This piece closes the back of a screened RJ45 coupler and forms its rear socket, for a plug to IEC 60603-7 whose cord may be pulled with 50 N. Measured from the rear face and the underside of the 14.5 x 16 mm body, which has a 0.2 mm metal skin whose earth fingers reach 5.1 mm into the socket along its sides, it covers a board 11.5 mm wide and 0.8 mm thick with its end 1.35 mm deep, its underside 13.4 mm up and solder tails standing 0.25 mm out of its top, and a bar 11.8 mm wide, 5.5 to 10.6 mm deep and 11.3 mm up, from which eight 0.46 mm springs at 1.02 mm pitch slope down at 24 degrees to 8.25 mm up at 9.7 mm deep. The front housing starts 12.2 mm deep; its bay is 12.0 mm wide at two side windows, 3.4 mm high, centred 8 mm up and 20.9 to 22.6 mm deep, with a box 8.3 mm wide between them. It is fitted by a straight push, 500,000 times a year, and must be V-0.

A straight push and a 50 N pull call for snaps, so two barbed arms reach forward from the socket into the front housing's windows. The piece is injection moulded in PA6 V0, which bears the bending.

- **Arms:** 6 mm wide, free for 10.5 mm, and 1.3 mm thick at the root. Passing the bay wall bends each by 0.56 mm, a strain of 1.5 x 1.3 x 0.56 / 8.85² = 1.4%.
- **Barbs:** 3 mm wide, catching 0.56 mm. If they alone take the pull, the bearing stress is 50 / (2 x 3 x 0.56) = 15 MPa. They have 0.15 mm of end clearance, so that they click in fully.
- **Tips:** relieved by 0.3 mm on the inside, to pass the box between the windows while bent in.
- **Socket:** shoulders 2.4 mm deep hold the plug. A comb with 0.6 mm slots and pointed teeth guides the springs.

Two side slides form the barbs.

The model, in CadQuery:

```python
"""Rear housing. The second socket, with two barbed arms"""

import cadquery as cq
from math import cos, radians, tan

WIDTH, LENGTH, HEIGHT = 14.5, 32.7, 16
MID = HEIGHT / 2
SHEET, BEND = 0.2, 0.2  # shield strip and its inside radius
FIT, GAP, PLAY = 0.05, 0.1, 0.15  # clearances: close or sprung shut, free, and where two pieces' tolerances add up
SPLIT = 20.5  # where the two housings meet, measured from the front face
WALL, EDGE_R, INSIDE_R = 1, 0.2, 0.3
DRAFT, SHUT_OFF = 0.5, 3  # degrees, on plastic and where two cores meet
JACK_W, JACK_H, FLOOR = 11.9, 6.8, 3.55
ROOF = FLOOR + JACK_H
SLOT_W, TAB_W = 6.3, 4.06  # for the plug's latch and for its tab
CHANNEL, CATCH_TOP, NOSE_TOP = 1.05, 2, 5.7
CATCH, STOP, NOSE = 2.4, 8.5, 11.2  # depths of the catch, of the plug's body and of its nose
RECESS_W, RECESS = 12.7, 5.4  # room for the earth fingers
LEAD_IN, RAMP_L, RAMP_H = 0.4, 1.2, 0.5
PITCH = 1.02
PINS = [(n - 3.5) * PITCH for n in range(8)]
END_WALL, BACK = SHEET + WALL, 9.8
BAY_W, CEILING = 11.85, 14.6
RAIL_TOP, THROAT_W, HAUNCH_W, CORING_W = 11.2, 8.4, 1.7, 1.7
COMB_SLOT, COMB_LEAD = 0.6, 0.18  # the teeth are pointed at the top and the back
LATCH_BACK = 19.2  # where the roof's slope would peak, beyond the end of this piece
SNAP_W, SNAP_T, SNAP_AT = 6, 1.2, 11.8
SNAP_LEAD = 0.3  # inside each arm's tip, which is bent in as it passes the box round the plug's nose
BARB, BARB_W, BARB_L, BARB_LAND = 0.6, 3, 1.7, 0.3
BOARD_T = 0.8
BOARD_Z = 13.4
BOARD_TOP = BOARD_Z + BOARD_T
STRIP = 0.4
KINK_Y = 4.2
KINK_Z = 10.7
BEAM_ANGLE = 24


def slope(run, angle=DRAFT):
    return run * tan(radians(angle))


def beam(y, below=0):
    """A point on the middle of a contact's sloping beam, or so far under it."""
    return y, KINK_Z - slope(y - KINK_Y, BEAM_ANGLE) - below / cos(radians(BEAM_ANGLE))


def roof_top(y):
    """A point on the roof, which rises toward the open end."""
    return y, HEIGHT - SHEET - FIT - slope(abs(LATCH_BACK - y))


def drafted(width, low, high, start, end, angle=DRAFT, radius=0):
    """A block along y that has these sizes at start, and grows by the draft toward end."""
    # the plane's own y runs from start to end
    plane = cq.Plane((0, start, (low + high) / 2), (1, 0, 0), (0, 0, end - start))
    depth, height = abs(end - start), high - low
    growth = slope(depth, angle)
    block = cq.Workplane(plane).wedge(
        width, depth, height,
        -growth, -growth, width + growth, height + growth,
        centered=(True, False, True),
    )
    if radius:
        block = block.edges("not (<Y or >Y)").fillet(radius)
    return block


def across(outline, width):
    """An outline in y and z, extruded to both sides."""
    return cq.Workplane("YZ").polyline(outline).close().extrude(width / 2, both=True)


def plug_room():
    """The hollow that opens to the socket's face."""
    return (
        drafted(JACK_W, FLOOR, ROOF, STOP, 0)
        .union(drafted(RECESS_W, FLOOR - slope(STOP - RECESS), ROOF + slope(STOP - RECESS), RECESS, 0))
        .union(drafted(SLOT_W, CATCH_TOP, NOSE_TOP, NOSE, 0))
        .union(drafted(TAB_W, CHANNEL - slope(CATCH - END_WALL), FLOOR, CATCH, 0))
    )


def comb_slot():
    """A slot for a beam's tip. Its funnel leads the beam in from above and behind"""
    half, mouth = COMB_SLOT / 2, COMB_SLOT / 2 + COMB_LEAD
    top = ROOF - slope(BACK - END_WALL, SHUT_OFF)
    slot = (
        cq.Workplane("XZ", origin=(0, BACK, 0))
        .polyline([(-half, 0), (half, 0), (half, top - COMB_LEAD), (mouth, top), (mouth, ROOF),
                   (-mouth, ROOF), (-mouth, top), (-half, top - COMB_LEAD)])
        .close()
        .extrude(BACK - STOP)
    )
    funnel = (
        cq.Workplane("XY")
        .polyline([(-mouth, BACK), (-half, BACK - COMB_LEAD), (half, BACK - COMB_LEAD), (mouth, BACK)])
        .close()
        .extrude(ROOF)
    )
    over_beam = across([beam(STOP, STRIP / 2), beam(BACK, STRIP / 2), (BACK, ROOF), (STOP, ROOF)], PITCH)
    return slot.union(funnel).intersect(over_beam)


def inner_room(length):
    """The hollow that opens to the other housing"""
    def ledge(y):
        return y, CATCH_TOP + slope(y - CATCH, SHUT_OFF)

    fall, seat = slope(BACK - END_WALL), BOARD_TOP + slope(length - END_WALL)
    room = drafted(BAY_W, CHANNEL, BOARD_TOP, END_WALL, length, radius=INSIDE_R)
    room = room.union(drafted(BAY_W, BOARD_Z, BOARD_TOP, END_WALL, length))  # square at the board's edges
    # between two haunches, which hold the board down
    room = room.union(drafted(BAY_W - 2 * HAUNCH_W, BOARD_Z, CEILING, END_WALL, length, radius=INSIDE_R))
    room = room.union(across([(length - WALL, seat - GAP), (length, seat - GAP), (length, seat + EDGE_R)], BAY_W))  # the board's lead-in
    # ledges, back wall and rails, with a passage under them to the back of the catch
    room = room.cut(across([(END_WALL, 0), (CATCH, 0), ledge(CATCH), ledge(BACK), (BACK, RAIL_TOP - fall), (END_WALL, RAIL_TOP)], WIDTH))
    coring = drafted(CORING_W, CHANNEL, FLOOR - WALL, END_WALL, BACK, radius=INSIDE_R)
    for side in (-1, 1):
        room = room.union(coring.translate((side * (BAY_W - CORING_W) / 2, 0, 0)))
    # box round the plug's nose
    room = room.cut(across([ledge(BACK), ledge(NOSE + WALL), (NOSE + WALL, NOSE_TOP + WALL), (BACK, NOSE_TOP + WALL)], SLOT_W + 2 * WALL))
    # throat and comb for the beams
    room = room.union(drafted(THROAT_W, ROOF, BOARD_Z, END_WALL, BACK, SHUT_OFF))
    slot = comb_slot()
    for x in PINS:
        room = room.union(slot.translate((x, 0, 0)))
    return room


def socket(length, belly):
    """The piece without its arms. The underside is lowest at the depth belly, where the mould parts."""
    floor = [(y, SHEET + slope(abs(y - belly))) for y in sorted({SHEET, belly, length})]
    roof = [roof_top(y) for y in sorted({SHEET, min(LATCH_BACK, length), length}, reverse=True)]
    body = across(floor + roof, WIDTH - 2 * (SHEET + FIT))
    body = body.faces("<Y").edges().fillet(BEND)
    body = body.cut(plug_room())
    # the mouth's steps and its top, but not the sill
    steps = cq.selectors.BoxSelector((-WIDTH, 0, CATCH_TOP - WALL / 2), (WIDTH, END_WALL, ROOF + WALL))
    body = body.faces("<Y").edges("|X").edges(steps).fillet(LEAD_IN)
    # ramp at the sill, as wide as the tab's channel
    sill = CHANNEL - slope(CATCH - END_WALL) - slope(CATCH - SHEET)
    ramp = across([(SHEET, sill - RAMP_H), (SHEET + RAMP_L, sill + slope(RAMP_L)),
                   (SHEET + RAMP_L, CATCH_TOP), (SHEET, CATCH_TOP)], WIDTH)
    body = body.cut(drafted(TAB_W, 0, FLOOR, CATCH, 0).intersect(ramp))
    return body.cut(inner_room(length))


end, catch = LENGTH - SPLIT, LENGTH - SNAP_AT + PLAY
tip, flank = catch + BARB_L, BAY_W / 2 + FIT
arm = (
    cq.Workplane("XY", origin=(0, 0, MID))
    .polyline([(flank - SNAP_T - slope(tip - BACK), BACK), (flank + BARB, BACK), (flank + BARB, end), (flank, end),
               (flank, tip - BARB_LAND), (flank - EDGE_R, tip), (flank - SNAP_T + SNAP_LEAD, tip),
               (flank - SNAP_T, catch + BARB_LAND)])
    .close()
    .extrude(SNAP_W, both=True)
    .intersect(drafted(WIDTH, MID - SNAP_W / 2, MID + SNAP_W / 2, tip, BACK))
)
barb = (
    cq.Workplane("XY", origin=(0, 0, MID))
    .polyline([(flank, catch), (flank + BARB, catch), (flank + BARB, catch + BARB_LAND), (flank, tip - BARB_LAND)])
    .close()
    .extrude(BARB_W / 2, both=True)
)
arm = arm.union(barb)
housing = socket(end, end).union(arm).union(arm.mirror("YZ"))

result = housing
```
